- Body of an optical encoder: holds its spindle and places its detector. 20,000 a year.
- Datum: front face, z = 0, rearward positive.
- Bearings: two, 13 × 4 mm, at z = 0 to 4 and 7 to 11, bonded in. While the spindle is pressed in, a tool must back the rear one's inner ring (7.6 mm across) from behind.
- Front: a spring foot with two M2.5 × 6 screws at y = ±10.5. The foot's own fixing screws, at x = ±25, are reached from behind.
- Detector board: lies at z = 12.5. M2 screws at (±7.6, -16), 2.5 mm dowels at (±7.8, -11.5). Live solder joints stick out beneath its middle.
- Dust ring: 44 mm outside, 41.4 mm inside, overlaps the rear face by 1 mm; four M2 screws on a 37 mm circle at 45° reach 3.3 mm in.

The shape is a short tube with a plate on its rear end, which die-casts in A380 without slides. Besides the tapped holes, only the bore, the two end faces, the register and the dowel holes are machined.

The seat is one straight 13 mm bore, 11 mm deep, so both bearings share an axis. A lip 1.5 mm thick stops the rear one; its 10.5 mm opening lets the tool reach the inner ring. The tube's wall is 2.5 mm, too thin for threads, so two ribs beside it take the foot's screws.

The plate is 44 mm across, which leaves a driver 3 mm beside the axis of the screws at x = ±25. It is 3.5 mm thick, enough for the ring's screws, and a 41 mm step centres the ring. Dowel holes of 2.48 mm grip the pins. Between the board's two lands, a cast relief 1 mm deep keeps the metal off the solder joints.

The model, in CadQuery:

```python
"""Encoder housing."""

from math import cos, radians, sin, tan
import cadquery as cq

edge_break, hole_break = 0.3, 0.2
stock = 0.5  # left on cast faces that are machined
cast_fillet = 1
outer_draft, inner_draft = 1.5, 3
m2 = 2
m2_5 = 2.5
encoder_bearing = (5, 13, 4)  # 695-2Z
encoder_d = 44
encoder_plate = 3.5
encoder_lip_t = 1.5
bearing_gap = 3
encoder_seat_len = 2 * encoder_bearing[2] + bearing_gap
encoder_h = encoder_seat_len + encoder_lip_t
encoder_hub_d, encoder_lip_d, encoder_rib_w = 18, 10.5, 5.5
register_d, register_h = 41, 1
foot_circle = 21
holder_circle = 37
detector_screw, detector_dowel = (7.6, -16), (7.8, -11.5)
dowel_seat = 2.48
board_relief, board_relief_r, board_relief_depth = (10.4, 11.6), 13.7, 1  # keeps the housing off the detector board's vias and solder joints


def lean(depth, angle):
    return depth * tan(radians(angle))


def polar(radius, angle):
    return radius * cos(radians(angle)), radius * sin(radians(angle))


def round_off(sketch, points):
    """Rounds those corners of the sketch being built that carry a radius as their third number."""
    for u, v, radius in (p for p in points if len(p) == 3):
        sketch.reset().vertices(cq.selectors.NearestToPointSelector((u, v, 0))).fillet(radius)
    return sketch.reset()


def half_section(points):
    """The face to revolve about z, from corners (r, z) or (r, z, radius)."""
    corners = [p[:2] for p in points]
    return round_off(cq.Sketch().polygon(corners + corners[:1]), points)


def turned(points):
    return cq.Workplane("XZ").placeSketch(half_section(points)).revolve(360, (0, 0, 0), (0, 1, 0))


encoder_bore = [
    (encoder_bearing[1] / 2 + edge_break, 0), (encoder_bearing[1] / 2, edge_break), (encoder_bearing[1] / 2, encoder_seat_len),
    (encoder_lip_d / 2, encoder_seat_len), (encoder_lip_d / 2, encoder_h),
]
holder_screws = [polar(holder_circle / 2, 45 + 90 * k) for k in range(4)]
detector_screws = [(side * detector_screw[0], detector_screw[1]) for side in (1, -1)]
detector_dowels = [(side * detector_dowel[0], detector_dowel[1]) for side in (1, -1)]
foot_screws = [(0, side * foot_circle / 2) for side in (1, -1)]


def encoder_casting():
    front, plate, back = -stock, encoder_h - encoder_plate, encoder_h + stock
    seat_r, lip_r, hub_r = encoder_bearing[1] / 2 - stock, encoder_lip_d / 2 - stock, encoder_hub_d / 2
    section = [
        (seat_r + 0.15, front), (hub_r, front), (hub_r + lean(plate - front, outer_draft), plate, cast_fillet),
        (encoder_d / 2 - lean(back - plate, outer_draft), plate), (encoder_d / 2, back), (lip_r - 0.15, back),
        (lip_r, encoder_seat_len - stock), (seat_r - 0.25, encoder_seat_len - stock, 0.8),
    ]
    ribs = (  # ribs that take the foot's screws
        cq.Workplane("XY", origin=(0, 0, front))
        .pushPoints([(0, side * (foot_circle / 2 - 0.4)) for side in (1, -1)])
        .slot2D(0.8 + encoder_rib_w, encoder_rib_w, 90)
        .extrude(plate - front + 0.5, taper=-outer_draft)
    )
    relief = (  # the detector board stands on the lands at both sides
        cq.Workplane("XY", origin=(0, -board_relief_r, encoder_h - board_relief_depth))
        .placeSketch(cq.Sketch().rect(*board_relief).vertices().fillet(1.5).reset())
        .extrude(board_relief_depth + 2 * stock, taper=-inner_draft)
    )
    return turned(section).union(ribs).cut(relief)


shoulder = encoder_h - register_h
cut = [*encoder_bore, (register_d / 2, encoder_h), (register_d / 2, shoulder), (encoder_d, shoulder), (encoder_d, 0)]
housing = (
    encoder_casting()
    .intersect(turned(cut))
    .copyWorkplane(cq.Workplane("XY", origin=(0, 0, encoder_h)))
    .pushPoints(holder_screws + detector_screws)
    .hole(m2)
    .pushPoints(foot_screws)
    .hole(m2_5)
    .pushPoints(detector_dowels)
    .cskHole(dowel_seat, dowel_seat + 2 * hole_break, 90)
)

result = housing
```
